Needed: the lower half of a toy gearbox that is also a car's rear axle, 200,000 a year. Datum: the axle's axis at the car's middle, x forward, y across, z up; the joint with the upper half is at z 0. Sizes in mm.

- Upper half: egg-shaped, 19.4 wide, y −15.6 to 17. Six-sided sockets, 1.5 across flats, at (±5.4, −12.2) and (±3.2, 15). Hooks at x ±6.4, y 0, 4.5 wide, with outward barbs 4.2 below the joint.
- Shaft 1.5 diameter along y; gear 9.9 diameter, its hub 3.6 long at y −7, held endways.
- Motor can 6 diameter, axis at z 6.05, y −4 to 8, snapped between barbs in the upper half. It must not drop in a fall.
- Two springs, 4 diameter, rest at z 0, x ±5.7, y 5.4 to 12.4. Wires reach their coils from above or below, at y 7 to 9.2.
- Chassis: grips a tongue 10.5 wide, 2.2 thick, top at z 0, tip at x 21.3, with a 1.2 x 1.6 tip notch and 0.35 side notches at x 16.6 in its lower 1 mm; pull 13 N.
- Sockets of 2.5 diameter, open downward, at x ±17 and at y 2.
- Floor at z −9.

Most of these neighbours meet at the joint plane, so the shell is one ABS moulding parted there, with 1.2 mm walls. Solid blocks under the springs would miss that: behind the wire slots they would be about 3.5 mm thick from the joint to the belly, nearly three times the walls, and would sink and slow every shot. So each spring rests on two ribs no thicker than the walls, one before its wire slot and one behind, and from there on the shell's side wall. The rear pins' bosses, 3.6 mm across, are cored from below for the same reason, up to 1.2 mm under the joint.

Half-round seats in the end walls close under the shaft, 1.7 mm wide against its 1.5. Ribs on either side of the gear's hub leave 0.2 mm of end play each way. A forked rib, with a 2.2 mm gap for the shaft, rises to 0.1 mm under the motor, to keep the can in its place in a fall.

The tongue is one of two wings of the same size. They are solid as far as their sockets, because the forward one carries the chassis, and hollowed from below beyond them.

Four pins, 1.55 mm at the root and tapered by 2 degrees, grip the six-sided sockets only at the end of their travel, so thumbs can close the joint. The hooks catch under ledges with 0.1 mm of play. Windows below the ledges let the mould form them and a small screwdriver free the hooks. The belly socket ends 1.4 mm above the floor.

The model, in CadQuery:

```python
"""Lower shell."""

from math import hypot, radians, tan
import cadquery as cq

WALL, RIB, DRAFT, RIB_DRAFT = 1.2, 1.15, 1.0, 0.6
PLAY = 0.2  # clearance of running fits, on the diameter
SEAT_PLAY = 0.1  # up and down in the drive shaft's two seats, which set the gears' centres
LEAD = 0.3
PIN_D, PIN_L, BOSS_D = 1.5, 2.0, 3.6  # pins that locate two shells on each other
PIN_TIGHT, PIN_TAPER = 0.05, 2  # they are tight at the root only, so that a child's thumbs close the shells
HOOK_W, HOOK_T, HOOK_L, HOOK_BARB, HOOK_GAP = 4.5, 1.0, 4.2, 0.45, 0.1  # hooks that hold them together
SHAFT_D = 1.5
GEAR_MODULE = 0.3
PINION_TEETH = 8
GEAR_TEETH = 32
CENTRES = GEAR_MODULE * (PINION_TEETH + GEAR_TEETH) / 2 + SEAT_PLAY / 2  # the car's weight holds the shaft at the top of its seats, where the gears run at their true centres
GEAR_Y = -7.0
GEAR_HUB_L = 3.6
MOTOR_D = 6.0
MOTOR_L = 12.0
MOTOR_Y = -4.0
POD_NOSE, POD_TAIL = -15.6, 17.0
POD_ROWS = [(-16, 5.5, 5.6, 6.0, 5.3), (-13, 7.5, 8.1, 8.7, 6.3), (-9, 8.9, 10.4, 11.1, 6.9), (-4, 9.7, 11.2, 11.8, 7.1), (1, 9.5, 10.9, 11.5, 6.9),
            (6, 8.6, 9.8, 10.6, 6.2), (10, 7.0, 8.4, 9.6, 5.4), (14, 5.6, 6.4, 7.9, 4.4), (17.4, 4.4, 4.4, 5.6, 3.6)]
BELLY_SECTION = [(1, 0), (0.98, 0.8), (0.8, 1.2)]  # control points, as parts of half width and height
SADDLE_W, SADDLE_Z, SADDLE_NOTCH, SADDLE_GAP = 5.2, (-6.0, 3.5), 2.2, 0.1  # the lower shell backs the motor, so that a fall leaves it in its barbs
POD_HOOK_X = 6.4
EAR_X = 9.3
EAR_Y = (3.9, 14.5)
EAR_R = 2.4
EAR_FLOOR = 1.6
POD_SPRING_Y = 5.4
WIRE_SLOT_X, WIRE_SLOT_Y = 3.9, (7.0, 9.2)
NOSE_PIN, TAIL_PIN, PIN_RIB = (5.4, -12.2), (3.2, 15.0), 2.1  # each nose pin stands on a rib from the side wall
POD_PINS = [(s * x, y) for s in (-1, 1) for x, y in (NOSE_PIN, TAIL_PIN)]
WING_X, WING_W, WING_T, WING_R, WING_EDGE, WING_RIBS = 21.3, 10.5, 2.2, 4.0, 0.4, (11.4, 13.6)
WING_DIMPLE_X, WING_DIMPLE_D, WING_DIMPLE_DEPTH = 12.0, 2.8, 0.25
WING_SOCKET_X, WING_SOCKET_Z, WING_NOTCH = 17.0, -4.4, (1.2, 1.6)
DETENT_X, DETENT_DEPTH, DETENT_H, DETENT_ANGLE = 16.6, 0.3, 0.9, 30  # a nib at each jaw's free end drops into a notch in the wing, and lets go at a pull of 13 N
SOCKET_D, SOCKET_BORE, BELLY_SOCKET_Y, BELLY_SOCKET_Z = 4.6, 2.5, 2.0, -7.6  # for the kit's legs and mast
BELLY_WINDOWS = [(4.4, -8.8, -5.2), (3.6, 10.4, 12.6)]
DRIVE_SHAFT_L = 44.0
POD_HOOKS = [cq.Location((s * POD_HOOK_X, 0, 0), (0, 0, 1), -90 * s) for s in (-1, 1)]
SIDES = (-1, 1)


def prism(x, y, z, r=0.0, lean=DRAFT):
    """A block over the spans x and y, with corners of radius r, that narrows from z[0] to z[1]."""
    outline = cq.Sketch().rect(x[1] - x[0], y[1] - y[0])
    if r:
        outline = outline.vertices().fillet(r)
    foot = cq.Plane((sum(x) / 2, sum(y) / 2, z[0]), (1, 0, 0), (0, 0, z[1] - z[0]))
    return cq.Workplane(foot).placeSketch(outline).extrude(abs(z[1] - z[0]), taper=lean)


def post(x, y, d, z, lean=DRAFT):
    """A round post or core pin that narrows from z[0] to z[1]."""
    height = abs(z[1] - z[0])
    foot = cq.Plane((x, y, z[0]), (0.6, 0.8, 0), (0, 0, z[1] - z[0]))
    cone = cq.Solid.makeCone(d / 2, d / 2 - height * tan(radians(lean)), height)
    return cq.Workplane(obj=cone.moved(cq.Location(foot)))


def both(*solids):
    """The solids and their mirror images."""
    return [*solids, *(s.mirror("YZ") for s in solids)]


def span(half, middle=0.0):
    return middle - half, middle + half


def placed(solid, place):
    return cq.Workplane(obj=solid.val().moved(place))


def shell_pin(x, y):
    """A tapered pin with a lead-in, standing on the seam."""
    return post(x, y, PIN_D + PIN_TIGHT, (0, PIN_L), PIN_TAPER).faces(">Z").edges().chamfer(LEAD)


def catch_ledges(places):
    """The ledges in this shell under which the barbs of the upper half's hooks catch."""
    ledge = prism(span(HOOK_W / 2 + RIB), (HOOK_GAP - 0.05, 4), (-HOOK_L - 4, WALL - HOOK_L), lean=RIB_DRAFT)
    return [placed(ledge, place) for place in places]


def catch_windows(places):
    """The openings under the ledges, through which the mould forms them and a small screwdriver frees the hooks."""
    back, below = -HOOK_T - HOOK_BARB - PLAY, -HOOK_L - 4
    steps = [(HOOK_BARB + PLAY, HOOK_GAP - HOOK_L), (HOOK_GAP + 0.07, WALL - HOOK_L)]
    return [placed(prism(span(HOOK_W / 2), (back, front), (below, top)), place) for place in places for front, top in steps]


def detent(side, clear=0.0):
    """The wedge that is a jaw's nib, and with some clearance the wing's notch; z = 0 on the wing's top."""
    tip, root = WING_W / 2 - DETENT_DEPTH - clear, WING_W / 2 + 0.1
    land = 0.2
    flank = land + (root - tip) / tan(radians(DETENT_ANGLE))
    return (
        cq.Workplane("XY", origin=(DETENT_X, 0, DETENT_H - WING_T + 2 * clear))
        .polyline([(-flank, side * root), (-land, side * tip), (land, side * tip), (flank, side * root)])
        .close()
        .extrude(-(DETENT_H + 3 * clear))
    )


def egg(inset=0.0):
    """The lower half of the pod's egg, lofted through POD_ROWS: column 1 the half width, 4 the belly; inset gives the room in it."""
    base = 0.3 * inset
    sections = []
    for before, row, after in zip(POD_ROWS[:1] + POD_ROWS, POD_ROWS, POD_ROWS[1:] + POD_ROWS[-1:]):
        half, deep = (row[k] - inset * hypot(1, (after[k] - before[k]) / (after[0] - before[0])) for k in (1, 4))
        side = [(x * half, base - z * (deep + base)) for x, z in BELLY_SECTION]
        section = cq.Workplane("XZ", origin=(0, row[0], 0)).bezier(side + [(-x, z) for x, z in side[::-1]]).close()
        sections.append(section.val())
    ends = prism(span(20), (POD_NOSE + inset, POD_TAIL - inset), (base, -20))
    return cq.Workplane(obj=cq.Solid.makeLoft(sections)).intersect(ends)


def wire_slots():
    """The slots in which a wire reaches the coils of each spring."""
    return both(prism((WIRE_SLOT_X, 12), WIRE_SLOT_Y, (-11, 1), lean=RIB_DRAFT))


def shaft_seat(grow=0.0):
    """Close toward the motor, and with a running fit's play along the seam, where the two shells may lie off each other."""
    return (
        cq.Workplane("XZ")
        .slot2D(SHAFT_D + PLAY + grow, SHAFT_D + SEAT_PLAY + grow)
        .extrude(DRIVE_SHAFT_L / 2, both=True)
    )


def hub_rib(side, half):
    """A rib on that side of the gear's hub, with a lead-in at the seam; its notch clears the shaft."""
    face = GEAR_Y + side * (GEAR_HUB_L / 2 + PLAY)
    outline = [(0.4, 1), (0.4, 0), (0, -0.7), (-0.1, -12), (RIB + 0.1, -12), (RIB, 1)]
    return (
        cq.Workplane("YZ")
        .polyline([(face + side * y, z) for y, z in outline])
        .close()
        .extrude(half, both=True)
        .intersect(prism(span(half), span(3, face), (-12, 1), lean=RIB_DRAFT))
        .cut(shaft_seat(PLAY))
    )


def lower_windows():
    """All openings of the lower shell that the mould forms from outside."""
    notch = prism((WING_X - WING_NOTCH[1], WING_X + 1), span(WING_NOTCH[0] / 2), (-3, 0))
    detents = [detent(side, PLAY / 4) for side in SIDES]
    boss_cores = both(post(*TAIL_PIN, PIN_D, (-8, -WALL), RIB_DRAFT))  # so that the tail pins' bosses don't sink
    return [*(prism(span(w / 2), y, (-8, -2)) for w, *y in BELLY_WINDOWS), *wire_slots(), notch, *detents, *catch_windows(POD_HOOKS), *boss_cores]


def wing_dimples():
    return [post(s * WING_DIMPLE_X, 0, WING_DIMPLE_D, (0.1, -WING_DIMPLE_DEPTH), 10) for s in SIDES]


def motor_saddle():
    """A forked rib that rises on both sides of the shaft to just under the middle of the motor's can."""
    middle = MOTOR_Y + MOTOR_L / 2
    notch = (
        prism(span(SADDLE_NOTCH / 2), span(RIB, middle), (SADDLE_Z[1], -SADDLE_NOTCH / 2), lean=RIB_DRAFT)
        .faces("<Z")
        .edges("<X or >X")
        .fillet(SADDLE_NOTCH / 2 - PLAY)
    )
    can = (
        cq.Workplane("XZ", origin=(0, middle, CENTRES - SADDLE_GAP))
        .circle(MOTOR_D / 2)
        .extrude(MOTOR_L / 2, both=True)
    )
    return prism(span(SADDLE_W / 2), span(RIB / 2 + 0.1, middle), SADDLE_Z, lean=RIB_DRAFT).cut(notch).cut(can)


skin = -WALL

# wings: solid up to their sockets, as the forward one carries the chassis
wings = (
    prism(span(WING_X), span(WING_W / 2), (0, -WING_T), WING_R, 0)
    .faces("<Z").edges().fillet(LEAD)
    .faces(">Z").edges().fillet(WING_EDGE)
)
recess = prism(span(WING_X - RIB), span(WING_W / 2 - RIB), (-3, skin), WING_R - RIB).cut(
    prism(span(WING_SOCKET_X), span(6), (0, -4))
)
for tool in [recess, *wing_dimples()]:
    wings = wings.cut(tool)
for s in SIDES:
    for x in WING_RIBS:
        wings = wings.union(prism(span(RIB / 2, s * x), span(WING_W / 2 - RIB), (skin, -WING_T - 0.25)))
    wings = wings.union(post(s * WING_SOCKET_X, 0, SOCKET_D, (skin / 2, WING_SOCKET_Z)))
    wings = wings.cut(post(s * WING_SOCKET_X, 0, SOCKET_BORE, (WING_SOCKET_Z, skin)))

# the floors of the spring pockets
lugs = prism(span(EAR_X), EAR_Y, (0, -EAR_FLOOR), EAR_R).faces("<Z").edges().fillet(EAR_FLOOR - 0.4)

# room: ribs beside the gear's hub, seats under the springs, bosses
# The seats are ribs, as solid blocks would sink; behind them the springs lie on the side walls
seats = [prism((WIRE_SLOT_X + 0.3, 12), (POD_SPRING_Y - 0.4, POD_SPRING_Y + 0.8), (-8, 1), lean=RIB_DRAFT),
         prism((WIRE_SLOT_X - RIB, 12), (WIRE_SLOT_Y[1] - 0.5, WIRE_SLOT_Y[1] + RIB), (-8, 1), lean=RIB_DRAFT)]
pin_rib = prism((NOSE_PIN[0] - PIN_RIB / 2, 12), span(PIN_RIB / 2, NOSE_PIN[1]), (-8, 1), 0.6, RIB_DRAFT)
tail_boss = post(*TAIL_PIN, BOSS_D + 0.2, (-8, 1), RIB_DRAFT)
belly_boss = post(0, BELLY_SOCKET_Y, SOCKET_D + 0.1, (-8, -3.4))
room = egg(WALL)
for tool in [*(hub_rib(s, 12) for s in SIDES), *both(*seats), *catch_ledges(POD_HOOKS), *both(pin_rib, tail_boss), belly_boss]:
    room = room.cut(tool)

shell = (
    egg()
    .union(wings)
    .union(lugs)
    .union(post(0, BELLY_SOCKET_Y, SOCKET_D, (-5, BELLY_SOCKET_Z)))
    .cut(room)
    .union(motor_saddle())
)
for tool in [*lower_windows(), shaft_seat(), post(0, BELLY_SOCKET_Y, SOCKET_BORE, (BELLY_SOCKET_Z, -4.5))]:
    shell = shell.cut(tool)
for x, y in POD_PINS:
    shell = shell.union(shell_pin(x, y))

result = shell
```
